We need the outer side plate of the fork that carries a track's front idler and tensions the rubber belt. Datum: the idler axle's centre.

- The axle end is held by an M10 bolt at the datum.
- Two M12 bolts fixed in the track beam clamp the plate. In the normal position they sit 90 and 160 mm behind the datum, 5 mm below it.
- The fork must slide 10 mm forward and 35 mm back past those bolts. It slides on a bronze shim, about 0.9 mm thick, between the plate and the stainless beam.
- A cross bar is welded to the inner face, 145 to 155 mm behind and 40 to 74 mm above the datum. A jack bolt pushes on it.
- The belt's inner face runs 107 mm from the datum, round the front and along above and below.

The idler pulls back with 7 kN at peak, half of it on this plate. It works in silt and brackish water. We build 80 a year.

The plate ties axle, cross bar and clamp bolts together in one plane, so a flat laser-cut piece does it, with no bends. It is 4.76 mm stainless 304, which welds to the cross bar and needs no paint where it slides. The bronze shim keeps it from galling on the beam.

The travel of 10 forward and 35 back sets two slots 13.5 mm wide with 45 mm between end centres. They are centred 77.5 and 147.5 mm behind the axle, so the bolts stand nearer the rear ends in the normal position. The axle bolt gets a plain 11 mm hole.

At the first slot about 114 mm of plate height remains. Half the idler's pull, 3.5 kN, gives some 13 MPa there with the offset bending included, so strength doesn't govern. The nose is broad and rounded and stays inside the belt's 107 mm. The tail ends 186 mm behind the axle, past the second slot.

CAD program (CadQuery, mm):

```python
"""Fork plate."""

import cadquery as cq

T5 = 4.76
CLEAR = {3: 3.4, 5: 5.5, 6: 6.6, 8: 9, 10: 11, 12: 13.5}
AXLE_Z, IDLER_Y = 138, 440
FORK_BOLT_YS, FORK_BOLT_Z, TAKE_UP = (530, 600), 133, (10, 35)  # forward; back, to lift the belt's guide lugs over the idler
BRIDGE_Y = 585


def outline(points, thickness):
    """A plate with a closed outline; a third number rounds that corner."""
    plate = cq.Workplane("XY").polyline([p[:2] for p in points]).close().extrude(thickness)
    for x, y, radius in points:
        corner = cq.selectors.NearestToPointSelector((x, y, thickness / 2))
        plate = plate.edges("|Z").edges(corner).fillet(radius)
    return plate


nose = [(60, -45, 30), (20, -85, 45), (-45, -85, 45), (-85, -45, 45), (-85, 45, 45), (-40, 90, 45), (65, 90, 12)]

tail = FORK_BOLT_YS[1] + 26 - IDLER_Y
piece = (
    outline([*nose, (BRIDGE_Y + 16 - IDLER_Y, 78, 4), (tail, 25, 6), (tail, -35, 6)], T5)
    .faces(">Z")
    .workplane(origin=(0, 0, 0))
    .hole(CLEAR[10])
    .pushPoints([(y - IDLER_Y + (TAKE_UP[0] - TAKE_UP[1]) / 2, FORK_BOLT_Z - AXLE_Z) for y in FORK_BOLT_YS])
    .slot2D(sum(TAKE_UP) + CLEAR[12], CLEAR[12])
    .cutThruAll()
)

result = piece
```
